Design the rim of a 140 mm drive wheel for an indoor robot. Zero is the plane of the tyre's inner face, on the axis; z points outward, mm.

- Hub: 30 mm flange with its face at z 10, a 12 mm pilot 2.5 high, three M4 threads on a 22 mm circle.
- A soft tyre, 24 wide, is moulded onto the rim.
- Two trim pieces lie on the plane z 23.5, out to 118.6 across. Their snap hooks, 6 wide, reach in to catch at z 10: four at (±48, ±16), four at (±32, ±12). These points lie on each hook's outer face; the hook is 1.3 thick, and its 0.7 barb points outward along x.
- The fixed wheel well has a wall at z −2.5 and a collar round the hub, 37 across, that ends at z 4. Hair must not get into the hub.
- Load 70 N at the tread; torque 1.2 N m.

We need 4,000 a year.

At 4,000 a year a moulded rim pays, and ABS is enough: 1.2 N m on three screws at 11 mm radius is 36 N each.

A 3 mm web lies on the hub's face from z 10 to 13, centred by a 12.2 mm bore. It carries a 3 mm barrel of 125 mm outside diameter, which leaves 7.5 mm for the tyre. The mould parts in the middle of the web, so the barrel is widest there and falls away 0.2 to each side; the tyre covers the line and the gate.

Six ribs, 2 thick, stiffen the web and end at z 23.5, where the trim rests on them. Eight windows in the web pass the hooks, which catch on its inner face.

On the inner side a thin lip of 40 mm bore reaches to z 1. It overlaps the collar by 3 mm with about 1.5 mm of gap, so hair has no straight way in. Roots are rounded, to 1.5 where web meets barrel.

The part in build123d (millimetres):

```python
"""Wheel rim."""

import math
from functools import cache
from build123d import *

SIDES = (-1, 1)
UP = (Align.CENTER, Align.CENTER, Align.MIN)
DRAFT = 1


def tan(degrees):
    return math.tan(math.radians(degrees))


def polar(radius, degrees):
    return radius * math.cos(math.radians(degrees)), radius * math.sin(math.radians(degrees))


ROOT_R = 0.75  # at the roots of lips, thin walls and small bosses; other walls meet in a radius of half their thickness
CLEAR = {2: 2.4, 2.2: 2.5, 3: 3.4, 3.5: 4, 4: 4.5, 5: 5.5, 6: 6.6, 8: 8.4}
TYRE_W = 24
RIM_R, RIM_WALL, RIM_SET_IN = 62.5, 3, 2
WEB_FROM, WEB_TO = 10, 13
RIM_RIBS, RIM_SCREWS = 6, [polar(11, 90 + 120 * k) for k in range(3)]
HAIR_LIP_R = 20
RING_R = 58.5
TRIM_Z = 23.5
RING_HOOK = (48, 16)
CAP_HOOK = (32, 12)
WHEEL_BEARING = (12, 24, 6)


def outline(points, radius=0):
    """A polygon, with its corners rounded if a radius is given. A point's third number is a radius for that corner alone."""
    turn = sum(a[0] * b[1] - b[0] * a[1] for a, b in zip(points, [*points[1:], points[0]]))
    with BuildSketch() as sketch:
        Polygon(*[point[:2] for point in (points if turn > 0 else points[::-1])], align=None)
        if radius:
            fillet(sketch.vertices(), radius)
        for x, y, own in (point for point in points if len(point) == 3):
            fillet(sketch.vertices().sort_by_distance((x, y, 0))[0], own)
    return sketch.sketch


def turned(profile):
    """A profile (r, z) revolved about z."""
    with BuildPart() as body:
        revolve(Plane.XZ * outline(profile), Axis.Z)
    return body.part


def block(x0, x1, y0, y1, z0, z1, draft=DRAFT):
    """A block that has these sizes at z0 and narrows toward z1."""
    less = 2 * abs(z1 - z0) * tan(draft)
    with BuildPart() as body:
        for z, off in ((z0, 0), (z1, less)):
            with BuildSketch(Plane.XY.offset(z)), Locations(((x0 + x1) / 2, (y0 + y1) / 2)):
                Rectangle(abs(x1 - x0) - off, abs(y1 - y0) - off)
        loft(ruled=True)
    return body.part


def inside_corners(shape, least=50):
    """The edges at which two faces fold toward each other by more than that angle."""
    faces_at = {}
    for face in shape.faces():
        for edge in face.edges():
            faces_at.setdefault(edge, []).append(face)
    folds = [(edge, *[face.normal_at(edge @ 0.5) for face in faces]) for edge, faces in faces_at.items() if len(faces) == 2]
    return ShapeList(edge for edge, a, b in folds if a.get_angle(b) > least and a.cross(b).dot(edge % 0.5) < 0)


def hook_places(xs, ys):
    """Pairs of hooks that face away from each other along x."""
    return [Pos(side * xs, y) * Rot(0, 0, 90 - 90 * side) for side in SIDES for y in ys]


RING_HOOK_PLACES = hook_places(RING_HOOK[0], (-RING_HOOK[1], RING_HOOK[1]))
CAP_HOOK_PLACES = hook_places(CAP_HOOK[0], (-CAP_HOOK[1], CAP_HOOK[1]))


def rim_bed():
    """The face that the tyre is moulded on; it is widest at the web."""
    return [(RIM_R - 0.2, RIM_SET_IN), (RIM_R, (WEB_FROM + WEB_TO) / 2), (RIM_R - 0.2, TYRE_W - RIM_SET_IN)]


@cache
def make_wheel_rim():
    inner, pilot, lip = RIM_R - RIM_WALL, WHEEL_BEARING[0] / 2 + 0.1, HAIR_LIP_R
    with BuildPart() as rim:
        add(turned([*rim_bed(), (inner + 0.2, TYRE_W - RIM_SET_IN), (inner, WEB_TO, RIM_WALL / 2), (pilot, WEB_TO), (pilot, WEB_FROM),
                    (lip - 0.15, WEB_FROM, ROOT_R), (lip, 1), (lip + 1.5, 1), (lip + 1.65, WEB_FROM, ROOT_R), (inner, WEB_FROM, RIM_WALL / 2),
                    (inner + 0.2, RIM_SET_IN)]))
        with PolarLocations(0, RIM_RIBS):
            add(block(17, RING_R - 2, -1, 1, WEB_TO, TRIM_Z))
            add(block(RING_R - 4, inner + 1, -1, 1, WEB_TO, TRIM_Z - 3))
        fillet(inside_corners(rim.part).filter_by(lambda edge: edge.center().Z < TRIM_Z - 4), ROOT_R)
        with Locations(*RIM_SCREWS):
            Hole(CLEAR[4] / 2)
        with Locations(*RING_HOOK_PLACES, *CAP_HOOK_PLACES), Locations((-1.6, 0, WEB_FROM)):
            Box(3.4, 6.4, WEB_TO - WEB_FROM, align=UP, mode=Mode.SUBTRACT)
    return rim.part


result = make_wheel_rim()
```
